Back and side walls of an outdoor box for an electricity meter, 15,000 a year. Datum: inside of the back, middle of the lower edge; x right, y up, z forward (mm).

- M5 screws hold inner parts at (143, 560), (143, 414), (-16, 450.5), (-44, 487), (-29.5, 487), (153.5, 476), (-91.5, 628.5), (-72.5, 517.5); M6 at (-37, 347), (20, 347).
- Stud heads, 19 across and 3 high, lie behind this plane at (-81.5, 347), (63.5, 347).
- 1/4 in wall screws: (±165, 28), (±165, 733), (0, 214), (0, 733).
- Conduits needing holes of 43.7, 50.8, 62.7, 75.4 or 91.2 enter at (63.5, 73), or through the right side at y 73, z 55.6.
- The cap, 381 wide inside, covers the top at y 759. The bottom wall fits between the sides.
- The cover closes at z 124. Its side flanges, 377 apart inside, reach back to z 111.5.

Unused holes stay shut against rain. Limit: 6 kg.

Weight sets the sheet. Back and sides unfold to about 0.63 x 0.76 m, so 1.5 mm steel weighs 0.63 x 0.76 x 1.5 x 7.85 = 5.6 kg, while 2 mm would weigh 7.5 kg. I use galvanised DX51D in one piece. A die strikes the forms and blanks it, a brake folds it, and powder coat follows.

Six embosses, 4 mm deep with 13 mm flats, stay closed until someone drills them for a wall screw. They also hold the back off the wall, which leaves room for nuts pressed into the 6.4 and 8.7 mm holes. Two wider ones, 30 mm across, clear the 3 mm stud heads by 1 mm.

Each conduit entry has five lanced rings. Every ring hangs on two ties, from 2.4 mm wide on the smallest to 6 mm on the largest, so the inner rings break first.

Towards the front each side steps in by 3.5 mm. That makes the box 374 mm wide there, and the cover's flanges pass over it with 1.5 mm on each side.

The model, in build123d:

```python
"""Box."""

from math import degrees, radians, tan
from build123d import *

WIDTH, HEIGHT, DEPTH, SHEET = 381, 762, 124, 1.5
JOGGLE, JOGGLE_Z, JOGGLE_RUN = 3.5, 104, 8
METER_X, METER_Y = 63.5, 487
CONDUITS = [(91.2, 6), (75.4, 5), (62.7, 4), (50.8, 3.2), (43.7, 2.4)]
KNOCKOUT_H, LANCE_W = 0.7, 0.1  # the lanced edges stay wedged in the sheet, and the powder coat seals them
LIP_ANGLE, LIP_FLAT = 2, 1.9
LANCE_RUN = 0.35  # the cuts run this far past the lines on which a slug bends
KNOCKOUT_Y = 73
KNOCKOUT_Z = 55.6
MOUNTS = [(-165, 733), (0, 733), (165, 733), (0, 214), (-165, 28), (165, 28)]
EMBOSS_H, MOUNT_D, STUD_WELL_D = 4, 13, 30  # the embosses stay shut until they are drilled for 1/4 in wall screws
CLINCH_NUTS = {5: (6.4, 8.7, 2), 6: (8.7, 11, 4)}  # behind the back wall: shank, body, height
EARS = [(79.5, 73), (79.5, -73), (-79.5, -36.5)]
TERMINAL_STUD = (51, 85.5)
SUPPORT_SCREWS = [(-107.5, 0), (-93, 0), (90, -11)]
BUS_Y = METER_Y + TERMINAL_STUD[1]
NEUTRAL_Y = 347
NEUTRAL_STUDS = (-81.5, METER_X)
GROUND_SCREW_X = -37
BOND_SCREW_X = 20
BARRIER_X = -82
BRACKET_SCREWS = [(-9.5, 56), (9.5, -55)]
BACK_TAPS = ([(METER_X + x, METER_Y + y, 5) for x, y in EARS + SUPPORT_SCREWS] + [(BARRIER_X + x, BUS_Y + y, 5) for x, y in BRACKET_SCREWS]
             + [(x, NEUTRAL_Y, 6) for x in (GROUND_SCREW_X, BOND_SCREW_X)])
UNDER_Z = (Align.CENTER, Align.CENTER, Align.MAX)


def strip(points, thickness, radius=None):
    """Section of bent sheet along a centre line, with this inside radius."""
    line, radius = [Vector(p) for p in points], radius or thickness
    normals = [Vector(a.Y - b.Y, b.X - a.X).normalized() for a, b in zip(line, line[1:])]
    mitres = [(a + b) * (thickness / 2 / (1 + a.dot(b))) for a, b in zip(normals[:1] + normals, normals + normals[-1:])]
    left, right = ([p + m * side for p, m in zip(line, mitres)] for side in (1, -1))
    with BuildSketch(mode=Mode.PRIVATE) as section:
        Polygon(*right, *reversed(left), align=None)
        for i in range(1, len(line) - 1):
            inner, outer = (left, right) if normals[i - 1].cross(normals[i]).Z > 0 else (right, left)
            fillet(section.vertices().sort_by_distance(inner[i])[0], radius)
            fillet(section.vertices().sort_by_distance(outer[i])[0], radius + thickness)
    return section.sketch


def outline(points, radius=0):
    """A polygon with rounded corners."""
    with BuildSketch(mode=Mode.PRIVATE) as face:
        Polygon(*points, align=None)
        if radius:
            fillet(face.vertices(), radius)
    return face.sketch


def both_sides(half):
    """Points of one half, followed by their mirror image."""
    return [*half, *[(-x, y) for x, y in reversed(half)]]


def pad(face, axis, start, end, mode=Mode.ADD, taper=0):
    """Arguments to extrude a face along an axis; it is drawn in y-z, x-z or x-y."""
    plane, sign = {"x": (Plane.YZ, 1), "y": (Plane.XZ, -1), "z": (Plane.XY, 1)}[axis]
    return dict(to_extrude=plane.offset(sign * start) * face, amount=sign * (end - start), mode=mode, taper=taper)


def lip_roots(rings):
    """For each inner ring of a knockout that has room for a lip: its diameter, and how far from the centre the lip bends."""
    limits = [d / 2 for d, _ in rings[2:]] + [rings[0][1] / 2]
    return {d: x + LIP_FLAT for (d, _), x in zip(rings[1:], limits) if d / 2 > x + LIP_FLAT + 2 * SHEET}


def slug_hinge(rings):
    """How far from the centre the halves of a knockout bend, and by how many degrees."""
    d, tie = rings[0]
    return tie / 2 + LANCE_RUN, min(round(degrees(2 * KNOCKOUT_H / d)), 5)


def slug(rings):
    """The shape of a knockout: both halves are pushed toward -z about its ties, and the lip of each inner ring further."""
    root, tilt = slug_hinge(rings)
    with BuildPart(mode=Mode.PRIVATE) as shape:
        for d, x in {rings[0][0]: root, **lip_roots(rings)}.items():
            start = Vector(x, (root - x) * tan(radians(tilt)))
            end = start + Vector(d / 2, 0).rotate(Axis.Z, -tilt - LIP_ANGLE * (x > root))
            with BuildPart(mode=Mode.PRIVATE) as wedge:
                extrude(**pad(outline([start, end, (end.X, start.Y)]), "y", -d, d))
                Cylinder(d / 2, 4 * SHEET, rotation=(0, 0, 180), mode=Mode.INTERSECT)
            with PolarLocations(0, 2):
                add(wedge.part)
    return shape.part


def lance_cuts(rings):
    """The cuts of a knockout: each ring is lanced right through, but for two ties on y."""
    with BuildPart(mode=Mode.PRIVATE) as cuts:
        for d, tie in rings:
            with BuildSketch():
                Circle((d + LANCE_W) / 2)
                Circle((d - LANCE_W) / 2, mode=Mode.SUBTRACT)
                Rectangle(tie, 2 * d, mode=Mode.SUBTRACT)
            extrude(amount=2 * SHEET, both=True)
    return cuts.part


def dimple(d):
    """The shape of an emboss, pushed toward -z."""
    with BuildPart(mode=Mode.PRIVATE) as cone:
        Cone(d / 2, d / 2 + EMBOSS_H, EMBOSS_H, align=UNDER_Z)
    return cone.part


side = (WIDTH - SHEET) / 2
half = [(side - JOGGLE, DEPTH), (side - JOGGLE, JOGGLE_Z + JOGGLE_RUN), (side, JOGGLE_Z), (side, -SHEET / 2)]
knockouts = [place * Rot(Z=90) for place in (Pos(METER_X, KNOCKOUT_Y), Pos(WIDTH / 2 - SHEET, KNOCKOUT_Y, KNOCKOUT_Z) * Rot(0, -90, 0))]
forms = [(place, slug(CONDUITS)) for place in knockouts]
forms += [(Pos(x, y), dimple(MOUNT_D)) for x, y in MOUNTS] + [(Pos(x, NEUTRAL_Y), dimple(STUD_WELL_D)) for x in NEUTRAL_STUDS]
with BuildPart() as box:
    extrude(**pad(strip(both_sides(half), SHEET), "y", 0, HEIGHT - 2 * SHEET))
    for place, shape in forms:
        add(place * Pos(0, 0, -SHEET) * shape)
        add(place * shape, mode=Mode.SUBTRACT)
    for place in knockouts:
        add(place * lance_cuts(CONDUITS), mode=Mode.SUBTRACT)
    for x, y, d in BACK_TAPS:
        with Locations((x, y)):
            Hole(CLINCH_NUTS[d][0] / 2)

result = box.part
```
